A tap spindle must not slide into its housing when someone presses the handle on. Please design the retainer that stops it.

Take the housing's flat top as zero, with heights measured toward the handle. The spindle is 8.94 mm in diameter and has a groove with a 7.2 mm floor, from 0.15 to 1.25 mm up when the spindle is fully out, stopped by its collar inside the housing. The housing top is flat from 9.6 to 16 mm diameter, around a 9 mm bore. A 17 mm hexagon socket must still slide over everything.

The retainer goes on from the side after the spindle is in place, and turns with it through 90°. It carries 50 N toward the housing; nothing pulls it sideways. Total end play may be 0.1 to 0.3 mm. The place is damp and warm. We fit 500,000 a year.

Side entry and a narrow groove suit a spring wire form. Phosphor bronze resists the damp, and 1 mm wire leaves 0.1 mm in the groove. With the 0.15 mm gap below, end play is 0.25 mm.

The clip is bent in one plane, so it lies flat on the housing. Its two legs narrow to a mouth of 6.4 mm as it sits, 6.2 mm as made, and must spread to pass the 7.2 mm groove floor. They then bear 68° either side of the mouth, while the back bows inward to touch the groove at a third place. Flared tips guide it on.

The small bends have a 1 mm inside radius, equal to the wire. Everything stays within a 16 mm circle, clear of the socket. The wire crosses from groove to housing at six places, two on each leg and two on the back, so 50 N gives 50 / (6 × 0.785) = 11 MPa in shear. Sideways grip is light, which is acceptable only because nothing pulls that way. A clip made to the shape in which it sits would touch the groove floor without pressing on it, and so would have no grip to turn it with the spindle. Each lobe is therefore bent 1° further, which closes each leg by about 0.09 mm. The program draws the clip as made, before it is sprung onto the spindle.

CAD program (OpenSCAD, mm):

```openscad
// Clip, as made, before it springs onto the spindle, whose axis is z; the mouth faces +x.
//
// z = 0 is the middle of the wire, 0.5 mm above the housing's flat top when the clip lies on it.

$fn = 96;

CLIP_GROOVE_D = 7.2;
WIRE_D = 1;
CLIP_BEND_R = 1.5;
CLIP_TIP = 2;
CLIP_GRIP = 68;  // degrees from the mouth to where each leg bears
CLIP_LEG = 5.3;  // straight part of each leg, from where it bears to its lobe
CLIP_SET = 1;  // degrees that each lobe is bent further than it sits, for grip

function polar(length, angle) = length * [cos(angle), sin(angle)];

seat = (CLIP_GROOVE_D + WIRE_D) / 2;
out = polar(1, CLIP_GRIP);
back = polar(1, CLIP_GRIP + 90);
lobe = out * (seat - CLIP_BEND_R) + back * CLIP_LEG;
free = CLIP_GRIP - CLIP_SET;  // the further bend turns each leg inward about its lobe
start = lobe + polar(2 * CLIP_BEND_R + CLIP_TIP, free) - polar(CLIP_BEND_R + CLIP_LEG, free + 90);
gap = seat + lobe.x;  // the hollow back touches both lobes and the groove
back_r = (pow(gap, 2) + pow(lobe.y, 2) - pow(CLIP_BEND_R, 2)) / (2 * (CLIP_BEND_R - gap));
hollow = asin(lobe.y / (back_r + CLIP_BEND_R));
lobe_bend = 180 - free + hollow;
heading = free + 180;

// [feed, bend, radius] from tip to tip; a positive bend turns left
moves = [
    [CLIP_TIP, -90, CLIP_BEND_R],
    [CLIP_LEG, lobe_bend, CLIP_BEND_R],
    [0, -2 * hollow, back_r],
    [0, lobe_bend, CLIP_BEND_R],
    [CLIP_LEG, -90, CLIP_BEND_R],
    [CLIP_TIP, 0, 0]
];

// [point, heading] at the end of each feed and along each bend, from move i on
function stations(at, way, i = 0) =
    i == len(moves) ? [] :
    let (
        feed = moves[i][0],
        bend = moves[i][1],
        radius = moves[i][2],
        side = 90 * sign(bend),
        bend_start = at + polar(feed, way),
        centre = bend_start + polar(radius, way + side),
        steps = ceil(abs(bend) * $fn / 360),
        bend_end = centre - polar(radius, way + bend + side)
    )
    concat(
        feed > 0 ? [[bend_start, way]] : [],
        [for (k = [1:1:steps])
            let (turned = way + bend * k / steps)
            [centre - polar(radius, turned + side), turned]],
        stations(bend_end, way + bend, i + 1)
    );

// Round wire of diameter d along a flat path of [point, heading]
module wire(path, d) {
    n = $fn;
    last = len(path) - 1;
    points = [
        for (s = path, j = [0:n - 1])
            let (
                a = 360 * j / n,
                p = s[0] + polar(d / 2 * cos(a), s[1] + 90)
            )
            [p.x, p.y, d / 2 * sin(a)]
    ];
    sides = [
        for (i = [0:last - 1], j = [0:n - 1])
            let (k = (j + 1) % n)
            [i * n + j, (i + 1) * n + j, (i + 1) * n + k, i * n + k]
    ];
    ends = [
        [for (j = [0:n - 1]) j],
        [for (j = [n - 1:-1:0]) last * n + j]
    ];
    polyhedron(points = points, faces = concat(sides, ends), convexity = 6);
}

module clip() {
    wire(concat([[start, heading]], stations(start, heading)), WIRE_D);
}

clip();
```
